In a gallery machine, a winch post stands at the end of a floor beam. Two screws into end grain hold them together, and that joint needs stiffening on both sides.

Measure from the floor and from the post's face on the beam side.

- Post: 50 mm square, running from 0 to 50 mm outward.
- Beam: 50 mm high, butting against the post at 0 and lying on the floor. The side faces of post and beam are flush.
- Moment at the joint: up to 6 N m in the plane of the side faces, shared by two gussets.
- Another timber touches the post's outer face, so nothing may pass 50 mm outward.
- The floor may be uneven, and the gusset must not carry the post on it.
- The joint should remain visible.
- Eight a year.

Seeing the joint through its stiffener points to clear acrylic. At eight pieces, laser cutting 5 mm sheet needs no tool.

The gusset is an L that covers only timber: 65 mm along the beam, and up the post to 105 mm. It ends flush with the post's outer face. Its lower edge stays 3 mm off the floor, so a bump can't lift the post.

With one screw in the beam and one in the post, 93 mm apart, a gusset can only pull or push along the line between them. When the post leans outward, the joint turns about the beam's lower edge, 50 mm from that line, and half the moment, 3 N m, puts 3,000 / 50 = 60 N on each screw. When the post leans inward, the joint turns about the beam's upper edge, only 9.4 mm from the line: 3,000 / 9.4 = 320 N, over the 250 N or so that a 3.5 mm screw 14 mm deep in pine should carry. So the post has a second screw, 55 mm below the first. The gusset then turns with the post, the beam's screw works 56 mm from either edge and takes 3,000 / 56 = 54 N, and those in the post stay under 100 N. At the inner corner the leg is 47 mm deep: 3,000 / (5 × 47² / 6) = 1.6 MPa. That is low enough to leave the corner sharp. The holes are plain, for pan heads, since a countersunk head would wedge the acrylic apart.

There are three holes of 4 mm: one for the beam, 50 mm inward and 25 mm up, and two for the post, 25 mm outward and 25 and 80 mm up. The post's designer is asked for a pilot hole behind the lower of these two, 2.6 mm wide and 16 mm deep, on both sides of the post. It runs clear between the two screws that hold post and beam together.

The part in OpenSCAD (millimetres):

```openscad
// Foot gusset, drawn flat: x outward from the post's outer face (50 mm in the brief), y up from the floor.

$fn = 96;

T = 50;                     // planed pine, square
HALF = T / 2;
SHEET = 5;
MOTOR_POST_R = 1295;
MOTOR_POST_IN = MOTOR_POST_R - HALF;
MOTOR_POST_OUT = MOTOR_POST_R + HALF;
GUSSET_IN = 1205;
GUSSET_TOP = 105;
GUSSET_LIFT = 3;
GUSSET_SCREWS = [           // one in the beam; two in the post, so that the gusset turns with it
    [GUSSET_IN + 15, HALF],
    [MOTOR_POST_R, HALF],
    [MOTOR_POST_R, GUSSET_TOP - HALF],
];
PLATE_SCREW_HOLE = 4;

module plan() {
    difference() {
        polygon([
            [GUSSET_IN, GUSSET_LIFT],
            [MOTOR_POST_OUT, GUSSET_LIFT],
            [MOTOR_POST_OUT, GUSSET_TOP],
            [MOTOR_POST_IN, GUSSET_TOP],
            [MOTOR_POST_IN, T],
            [GUSSET_IN, T],
        ]);
        for (at = GUSSET_SCREWS)        // plain, for pan heads
            translate(at)
                circle(d = PLATE_SCREW_HOLE);
    }
}

linear_extrude(SHEET)
    translate([-MOTOR_POST_OUT, 0])
        plan();
```
